Two cables run along the outside of a robot's cast upper arm and are clamped halfway. The clamp is a nylon saddle that needs a flat, firm seat on the rough casting.

Positions run across the arm, from its centreline:
- The seat is a cast rib, 16 mm wide, not machined. Its edges are rounded by 2.5 mm, which leaves about 11 mm flat. It has M4 threads at −62, −38, 2 and 32 mm.
- The saddle is 12 mm wide and 52 mm long, centred at −18. Its two M4 screws go into the threads at −38 and 2.
- Taking the saddle off to change a cable must not loosen the seat.
- Stay between −70 and 45, which is about the arm's own width.
- The arm swings at up to 200°/s, and the cables tug at the clamp.
- 100 a year.

A nylon saddle screwed straight to a cast rib would rock on the high spots. A flat steel strip between them bridges these and gives the saddle an even face. It is laser-cut from 3 mm S235 and powder coated. Its outer edges are chamfered by 0.3 mm, top and bottom, before coating. The strip stands out 3 mm on each side of the saddle, where the cables' sleeve lies on these edges and hands meet them; left square from the laser, they would chafe the one and scratch the other.

The strip is 106 mm long and 18 mm wide, a little wider than the rib, with 3 mm corners. It runs from −68 to 38, inside the room given. All four holes are 4.5 mm, which takes up the scatter between them and the threads tapped in the arm.

The two outer screws hold only the strip. The two inner ones pass through saddle and strip into the arm, so a pull away from the arm goes straight to the casting. A tug along the arm passes through the strip by friction, as these screws clamp it to the rib. With the saddle off, the strip stays where it is.

CAD program (build123d, mm):

```python
"""Sleeve strap."""

import math
from build123d import *

LEAD_IN = 0.5
EDGE_BREAK = 0.3  # chamfer of the outer edges, made before coating
PITCH = {3: 0.5, 4: 0.7, 5: 0.8, 6: 1, 8: 1.25, 10: 1.5, 12: 1.75, 16: 2, 9.525: 1.588}  # with 3/8-16 UNC
CLEAR = {3: 3.4, 4: 4.5, 5: 5.5, 6: 6.6, 8: 9, 12: 14}
Z = Vector(0, 0, 1)


def grid(us, vs):
    return [(u, v) for u in us for v in vs]


STRAP_Y = (-62, 32)
STRAP_SIZE = (18, 106, 3)
SADDLE_Y = -18
SADDLE_SPAN = 40


def tap_drill(d):
    return round(d - PITCH[d], 1)


def drilled_depth(holes):
    """Full-diameter depth of the drill under a blind thread or reamed hole."""
    return holes.depth + (2.5 * PITCH[holes.d] if holes.kind == "tap" else 1 if holes.kind == "ream" else 0)


def bore(table):
    """Cuts a table of holes into the part that is being built."""
    for holes in table.values():
        r, over = holes.d / 2, 0.01 if holes.kind == "seat" else 1
        floor = holes.depth + (0.5 if "through" in holes.kind else 0)
        mouth = [(r + LEAD_IN + over, over), (r, -LEAD_IN)] if holes.kind == "seat" else [(r, over)]
        foot = [(r, -floor), (0, -floor)]
        if holes.kind in ("tap", "ream"):
            core = (tap_drill(holes.d) if holes.kind == "tap" else holes.d - 0.2) / 2
            foot = [(r, -floor), (core, -floor), (core, -drilled_depth(holes)), (0, -drilled_depth(holes))]
        tool = turned([(0, over), *mouth, *foot])
        add([Plane(p, z_dir=holes.way).location * tool for p in holes.points], mode=Mode.SUBTRACT)


def broken(profile):
    """The (r, z) corners of a turned profile; a third number is the size of a chamfer."""
    points = []
    for before, p, after in zip(profile[-1:] + profile, profile, profile[1:] + profile[:1]):
        for other in (before, after) if len(p) > 2 else ():
            share = p[2] / math.dist(p[:2], other[:2])
            points.append((p[0] + (other[0] - p[0]) * share, p[1] + (other[1] - p[1]) * share))
        points += [p] * (len(p) == 2)
    return points


def turned(profile):
    with BuildPart() as part:
        with BuildSketch(Plane.XZ):
            Polygon(*broken(profile), align=None)
        revolve(axis=Axis.Z)
    return part.part


def rounded(width, height, r, at=(0, 0)):
    with BuildSketch() as sketch:
        with Locations(at):
            RectangleRounded(width, height, r)
    return sketch.sketch


def prism(sketch, z0, z1, plane=Plane.XY, taper=0.0):
    """The sketch, laid at z0 over the plane and drawn to z1."""
    with BuildPart() as part:
        for face in sketch.faces():
            face = face if face.normal_at().Z > 0 else -face
            solid = Solid.extrude_taper(face, Z * abs(z1 - z0), taper) if taper else Solid.extrude(face, Z * abs(z1 - z0))
            add(plane.offset(z0).location * (solid if z1 > z0 else solid.mirror(Plane.XY)))
    return part.part


def circle(r, at=(0, 0)):
    with BuildSketch() as sketch:
        with Locations(at):
            Circle(r)
    return sketch.sketch


outline = rounded(*STRAP_SIZE[:2], 3, (0, sum(STRAP_Y) / 2))
thick = STRAP_SIZE[2]
cutouts = [(CLEAR[4], grid((0,), (*STRAP_Y, SADDLE_Y - SADDLE_SPAN / 2, SADDLE_Y + SADDLE_SPAN / 2)))]
holes = None

with BuildPart() as plate:
    add(prism(outline, 0, thick))
    chamfer(plate.edges().filter_by(Axis.Z, reverse=True), EDGE_BREAK)  # the sleeve and hands meet these
    for cutout in cutouts:
        for sketch in [circle(cutout[0] / 2, p) for p in cutout[1]] if isinstance(cutout, tuple) else [cutout]:
            add(prism(sketch, 0, thick), mode=Mode.SUBTRACT)
    bore(holes or {})

result = plate.part
```
